Please design the piece that closes the top of a robot's mast and carries the upper bush of its sliding neck.

All sizes are from the neck's axis and the part's top face. The mast is an aluminium channel, open to the back, 54 mm wide inside, with the inner face of its front wall 21 mm ahead of the axis. You may drill it where you like. The bush has a 36 mm seat, enters from above and grips a thickness of 30 mm.

A collar with a 54 mm round foot stands on the top face. It is held by four M3 screws on a 46 mm circle, at 45° to the mast's walls, which reach about 7 mm down. Nothing else lies behind the neck at this height.

Someone pushing the robot's head puts about 250 N sideways on the bush, in any direction. Volume is 500 a year.

The sideways 250 N has to pass from the bush into the channel without play. A solid block that fills the channel does this, with 0.05 mm of room a side, which its side screws close as they draw the walls in. It is milled from 6061 aluminium, and the 36 mm bore is cut in the same set-up as the outline, so the neck stands true to the mast.

The block is 30 mm high to suit the bush. It runs from the front wall to 30 mm behind the axis, just past the collar's 27 mm radius, so the collar's foot is carried at the back too. The bore's mouths are chamfered to 37 mm to let the bush in.

The four M3 threads leave 3.5 mm of metal to the bore. Two M4 threads in each flank, at half height, hold the block in the channel. Toward the open back only the friction of these four screws holds it: tightened to 2 N m, each pulls with about 2500 N, and 4 x 2500 N x 0.15 = 1500 N, six times the 250 N. The M3 holes end 9.5 mm down, above these, so the two sets don't meet.

The part in CadQuery (millimetres):

```python
"""Guide block. The neck's axis is the z axis and the front is -y; z counts from the floor, so the top face lies at z = 870. The spine is the mast's channel."""

import cadquery as cq

SIDES = (-1, 1)
COLLAR_PCD = 46
SPINE_W = 60
SPINE_WALL = 3
SPINE_FRONT = -24
SPINE_TOP = 870
INNER_HALF, INNER_FRONT = SPINE_W / 2 - SPINE_WALL, SPINE_FRONT + SPINE_WALL
GUIDE_H = 30
BUSH_OD = 36
GUIDE_Z = SPINE_TOP - GUIDE_H
GUIDE_REAR = 30
SPINE_SCREW_Y = (-13, 18)
PITCH = {3: 0.5, 4: 0.7}
TAP_DRILL = {3: 2.5, 4: 3.3}


def tapped(mouths, size, depth):
    """A blind thread is drilled three pitches deeper."""
    thread = mouths.circle(size / 2).extrude(-depth)
    drill = mouths.circle(TAP_DRILL[size] / 2).extrude(-(depth + 3 * PITCH[size]))
    return thread.union(drill)


BLOCK_HALF = INNER_HALF - 0.05

# What fills the spine, from its front wall back to rear.
part = (
    cq.Workplane("XY", origin=(0, INNER_FRONT, GUIDE_Z))
    .box(2 * BLOCK_HALF, GUIDE_REAR - INNER_FRONT, GUIDE_H, centered=(True, False, False))
    .edges("|Z")
    .chamfer(1.5)
)

# A seat that goes through has its lead-in at both ends.
part = (
    part.faces(">Z")
    .workplane(origin=(0, 0, SPINE_TOP))
    .hole(BUSH_OD)
    .edges("%CIRCLE")
    .chamfer(0.5)
)

collar_screws = cq.Workplane("XY", origin=(0, 0, SPINE_TOP)).polarArray(COLLAR_PCD / 2, 45, 360, 4)
part = part.cut(tapped(collar_screws, 3, 8))

for side in SIDES:
    wall = cq.Plane(
        origin=(side * BLOCK_HALF, 0, GUIDE_Z + GUIDE_H / 2),
        xDir=(0, 1, 0),
        normal=(side, 0, 0),
    )
    side_screws = cq.Workplane(wall).pushPoints([(y, 0) for y in SPINE_SCREW_Y])
    part = part.cut(tapped(side_screws, 4, 9))

result = part
```
